This part joins a drone's arm tube to its folding hinge and carries 110 N of upward proof load at the rotor, 415 mm out. With x outward from the hinge pin and z up from the arm's axis, it turns on a 6 mm pin at z −6 in two 8 mm bushes, inside a slot 16 mm wide with its roof at z 10 and its end at x 17; an M30 × 1.5 collar nut has its thread from x 17.5 to 28.5, and a 28 × 26 mm tube starts at x 31 with a 3 mm cross pin at x 67. A forked tooth, 3.6 mm thick with a 10.4 mm gap, leaning 12° outward from its tip at x −3.2, z 6, must lock it level and 65° down, it stops at 90° on a plate edge at x −7, and three wires and their 12 mm seal pass through; 900 a year, outdoors.

Thrust bends this part with 110 × 0.398 = 44 N m where it leaves the slot. The section there has a modulus of about 620 mm³, so it sees about 70 MPa, which 7075-T6 carries easily.

Thread, spigot and bore share one axis, so the blank is turned first and the tongue is then milled from it. The tongue is 15.8 mm wide, with 0.2 mm of play in the slot. Its flat top bears on the roof, so lift seats the joint.

A channel 10.4 mm wide splits the upper part into two rails. The wires lie between them, on a floor rounded about the pin so that folding doesn't kink them. Each rail has two notches, 4.3 mm wide and 65° apart, for the forked tooth.

The underside lies 7 mm below the pin and meets the plate edge at full fold. Outboard, a hollow spigot of 25.8 mm runs 44 mm into the tube, leaving 0.2 mm on diameter for glue.

The model, in FreeCAD:

```python
"""Hinge tongue."""

import math
import FreeCAD as App
import Part
from FreeCAD import Vector

GLUE = 0.2  # on diameter, in bonded seats
BAY = 16
PIN_Z = -6
NECK_D = 31.8
NECK_END = 17
ROOF_Z = 10
SEAL_HOLE = 12
SEAL_X = 19
TONGUE_W = 15.8
TONGUE_BOSS = 7
TONGUE_BLEND = 2
BUSH_D = 8
THREAD_D = 30
RELIEF_D = 27.6
FLANGE_X = 19.5
TUBE_X = 31
SPIGOT_L, SPIGOT_BORE, SPIGOT_FLOOR = 44, 22, 24
WAY_W, WAY_R, WAY_Z = 10.4, 4.2, 4.8  # the cable way
CROSS_X = 67
CROSS_HOLE = 3.1
QUADRANT_R, LATCH_W = 15.5, 4.3  # the two rails that the catch rides on, and their notches
TOOTH_X = -3.2
TOOTH_Z = 6
TOOTH_T = 3.6
TOOTH_ANGLE = 78
TOOTH_PLAY = 0.15
PARK = 65
TUBE_D, TUBE_WALL = 28, 1
X, Y, Z = Vector(1, 0, 0), Vector(0, 1, 0), Vector(0, 0, 1)


def rod(d, start, end):
    """A cylinder from one point to another."""
    way = Vector(*end) - Vector(*start)
    return Part.makeCylinder(d / 2, way.Length, Vector(*start), way)


def path(corners):
    """The edges through corners (u, v) or (u, v, radius), from the first to the last."""
    points = [Vector(c[0], c[1], 0) for c in corners]
    edges, last = [], points[0]
    for i in range(1, len(corners) - 1):
        corner = points[i]
        if len(corners[i]) == 3:
            r = corners[i][2]
            back = (points[i - 1] - corner).normalize()
            ahead = (points[i + 1] - corner).normalize()
            half_angle = back.getAngle(ahead) / 2
            start = corner + back * (r / math.tan(half_angle))
            end = corner + ahead * (r / math.tan(half_angle))
            middle = corner + (back + ahead).normalize() * (r / math.sin(half_angle) - r)
            edges.append(Part.LineSegment(last, start).toShape())
            edges.append(Part.Arc(start, middle, end).toShape())
            last = end
        else:
            edges.append(Part.LineSegment(last, corner).toShape())
            last = corner
    edges.append(Part.LineSegment(last, points[-1]).toShape())
    return edges


def slab(edges):
    """A closed profile in XY, extruded both ways."""
    face = Part.Face(Part.Wire(edges))
    face.translate(Vector(0, 0, -THREAD_D))
    return face.extrude(Vector(0, 0, 2 * THREAD_D))


def turned(corners):
    """A half section (place along the axis, diameter) revolved about X."""
    points = [Vector(s, d / 2, 0) for s, d in corners]
    face = Part.Face(Part.makePolygon(points + points[:1]))
    return face.revolve(Vector(0, 0, 0), X, 360)


def on_tooth(z, across=0):
    """The x of the tooth's middle line at that height, or of a line beside it."""
    slant = math.radians(TOOTH_ANGLE)
    return TOOTH_X + (z - TOOTH_Z) / math.tan(slant) + across / math.sin(slant)


LATCH_X = on_tooth(TOOTH_Z, (LATCH_W - TOOTH_T) / 2 - TOOTH_PLAY)
LATCHES = [
    App.Placement(Vector(0, PIN_Z, 0), App.Rotation(Z, turn))
    * App.Placement(Vector(LATCH_X, TOOTH_Z - PIN_Z, 0), App.Rotation(Z, TOOTH_ANGLE))
    for turn in (0, PARK)
]


def tongue_side():
    """The tongue from the side: the notched quadrant round the pin, and the land under the roof."""
    foot, blend = PIN_Z - TONGUE_BOSS, TONGUE_BLEND
    pin, top = Vector(0, PIN_Z, 0), Vector(0, PIN_Z + QUADRANT_R, 0)

    # the blend between the quadrant and the foot
    inner = QUADRANT_R - blend
    centre = Vector(-math.sqrt(inner**2 - (TONGUE_BOSS - blend) ** 2), foot + blend, 0)
    out = (centre - pin).normalize()
    on_quadrant = pin + out * QUADRANT_R
    on_foot = Vector(centre.x, foot, 0)
    middle = centre + (out - Y).normalize() * blend

    edges = path([(on_foot.x, foot), (FLANGE_X, foot, blend), (FLANGE_X, -NECK_D), (TUBE_X, -NECK_D), (TUBE_X, NECK_D),
                  (FLANGE_X, NECK_D), (FLANGE_X, ROOF_Z, blend), (4, ROOF_Z), (0, PIN_Z + QUADRANT_R)])
    edges.append(Part.Arc(top, Vector(-QUADRANT_R, PIN_Z, 0), on_quadrant).toShape())
    edges.append(Part.Arc(on_quadrant, middle, on_foot).toShape())
    side = slab(edges)

    r = LATCH_W / 2
    slot = path([(0, -r), (2 * LATCH_W, -r), (2 * LATCH_W, r), (0, r)])
    slot.append(Part.Arc(Vector(0, r, 0), Vector(-r, 0, 0), Vector(0, -r, 0)).toShape())
    notch = slab(slot)
    for latch in LATCHES:
        side = side.cut(notch.transformed(latch.toMatrix()))
    return side.rotated(Vector(0, 0, 0), X, 90)


SPIGOT_D, SPIGOT_END = TUBE_D - 2 * TUBE_WALL - GLUE, TUBE_X + SPIGOT_L

run_in, nose = (THREAD_D - TUBE_D) / 2, -QUADRANT_R - 1
half = [(nose, TONGUE_W / 2), (FLANGE_X, TONGUE_W / 2, TONGUE_BLEND), (FLANGE_X, NECK_D), (TUBE_X, NECK_D)]
tongue = tongue_side().common(slab(path(half + [(x, -y, *r) for x, y, *r in half[::-1]] + half[:1])))
tongue = tongue.common(turned([(nose, 0), (nose, THREAD_D), (NECK_END, THREAD_D), (NECK_END, RELIEF_D), (FLANGE_X, RELIEF_D), (FLANGE_X, 0)]))
tongue = tongue.fuse(turned([(FLANGE_X, 0), (FLANGE_X, THREAD_D), (TUBE_X - run_in, THREAD_D), (TUBE_X, TUBE_D), (TUBE_X, SPIGOT_D),
                             (SPIGOT_END - 0.5, SPIGOT_D), (SPIGOT_END, SPIGOT_D - 1), (SPIGOT_END, SPIGOT_BORE),
                             (SPIGOT_FLOOR, SPIGOT_BORE), (SPIGOT_FLOOR, 0)])).removeSplitter()

# the harness lies between the rails, on a floor that is rounded about the pin
corners = [(-WAY_W / 2, THREAD_D), (-WAY_W / 2, 0, WAY_R), (WAY_W / 2, 0, WAY_R), (WAY_W / 2, THREAD_D)]
way = Part.Face(Part.Wire(path(corners + corners[:1])))
way = way.transformed(App.Placement(Vector(0, 0, 0), App.Rotation(Vector(1, 1, 1), 120)).toMatrix())
pin = Vector(0, 0, PIN_Z)
tongue = tongue.cut(way.extrude(Vector(FLANGE_X, 0, 0)))
tongue = tongue.cut(way.revolve(pin, -Y, 90))
tongue = tongue.cut(way.rotated(pin, -Y, 90).extrude(Vector(0, 0, -BAY)))
tongue = tongue.cut(rod(SEAL_HOLE, (SEAL_X, 0, WAY_Z), (SPIGOT_FLOOR, 0, WAY_Z)))
tongue = tongue.cut(rod(BUSH_D, (0, -BAY, PIN_Z), (0, BAY, PIN_Z)))
tongue = tongue.cut(rod(CROSS_HOLE, (CROSS_X, -BAY, 0), (CROSS_X, BAY, 0)))

result = tongue.removeSplitter()
Part.show(result)
```
